Design the member that stands on the levelling feet along each long edge of a robot's base; 200 a year.

The base is a 10 mm steel deck, 1330 long at this edge, with its underside 75 above the floor. Measured from the deck's front corner, the two feet stand at 280 and 1230, and 25 in from the edge. Each has an M16 stem that ends 71 above the floor, a sole and hexagon up to 24, and a locknut 14.8 high that must tighten upward against your part. Holes for floor anchors pass through the deck from 70 inward of the edge, and must stay clear.

In the worst stop the whole weight and the anchors' pull, 3.8 kN together, come on one side. Assume that this acts 300 behind the front foot. The floor may be wet.

A solid flat bar does this with two cuts and two threads: S235, 50 × 30, sawn to the deck's 1330 and welded under its edge. A hollow section would need nuts or bushes welded in for the feet.

The width of 50 puts the stems on the bar's middle and leaves 20 mm to the anchor holes. Of the 30 mm height, 26 are filled by the stem, more than one and a half diameters. Below it there is room for the locknut over the foot's hexagon.

Between the feet the bar bends with 3800 × 300 × 650 / 950 = 780 000 Nmm. Its section modulus is 7500 mm³, so it would see 104 MPa even without help from the deck, under half of the steel's yield. The two M16 threads are drilled and tapped through in a jig. Bare S235 would rust over a wet floor, so the bar is painted with the base after welding, with its threads plugged.

CAD program (FreeCAD, mm):

```python
"""Rail. The origin is the bar's middle, with x toward the rear and z up. DECK_FRONT, DECK_REAR and FEET_Y are measured from the robot's upright axis."""

import FreeCAD as App
import Part
from FreeCAD import Vector

DECK_FRONT = -580
DECK_REAR = 750
RAIL_W, RAIL_H = 50, 30
FEET_Y = (-300, 650)

KEEL_SIDE = DECK_REAR - DECK_FRONT


def rail_holes():
    return [Part.makeCylinder(16 / 2, RAIL_H, Vector(y - (DECK_FRONT + DECK_REAR) / 2, 0, -RAIL_H / 2)) for y in FEET_Y]


def make_rail():
    rail = Part.makeBox(KEEL_SIDE, RAIL_W, RAIL_H, Vector(-KEEL_SIDE / 2, -RAIL_W / 2, -RAIL_H / 2))
    return rail.cut(rail_holes())


result = make_rail()
Part.show(result)
```
